One upright pin carries a column of five cabinet doors, and with two columns to a cabinet 800 are needed a year for dry indoor use. Heights are from the bench: the pin is fed in from below through a 5.1 mm hole, then through 1 mm sheets with holes of 4.6 mm before coating and door bushes with 4.3 mm bores, the last sheet lying at 662 to 663 mm and the roof's underside at 681 mm. It then rests on a stop at 7.5 mm, which needs 3 mm more headroom while it is being fitted, and a door forced against its open stop loads the pin with 505 N at each bush, up to 4.5 mm from the nearest sheet.

The 4.3 mm bushes allow a stock wire of 4 mm, with 0.3 mm of play. Taking the sheets as plain supports, bending is 505 x 4.5/(π x 4³/32) = 362 MPa. Mild steel would stay bent, so the rod is cold-drawn C45, which yields above 500 MPa.

Its length is 681 - 7.5 - 3 = 670.5 mm. Resting on its stop, it reaches 678 mm, 15 mm above the last sheet, so it cannot drop out of that hole.

Both ends have a 1.2 mm chamfer. The 1.6 mm tip finds each hole and bush as the rod is pushed up through the column. The wire is straightened, cut, chamfered and zinc plated; there is no head or groove to machine.

The part in FreeCAD (millimetres):

```python
"""Hinge rod. It stands on a rivet, shut in under the top; its chamfer finds the holes. z = 0 is its lower end, 7.5 mm above the bench."""

import FreeCAD as App
import Part
from FreeCAD import Vector

HEIGHT = 680
SHELL_T = 1
BEND_R = 1
ROD_D = 4
ROD_CHAMFER = 1.2
ROD_FLOAT = 3
RIVET_L = 5.5
SHELL_BEND = BEND_R + SHELL_T
FOOT_Z, TOP_Z = SHELL_BEND, SHELL_BEND + HEIGHT  # the sides are folded under, and hold the front off the floor
ROD_FOOT = FOOT_Z + RIVET_L
ROD_L = TOP_Z - SHELL_T - ROD_FOOT - ROD_FLOAT

rod = Part.makeCylinder(ROD_D / 2, ROD_L)
rims = [e for e in rod.Edges if isinstance(e.Curve, Part.Circle)]
result = rod.makeChamfer(ROD_CHAMFER, rims)

Part.show(result)
```
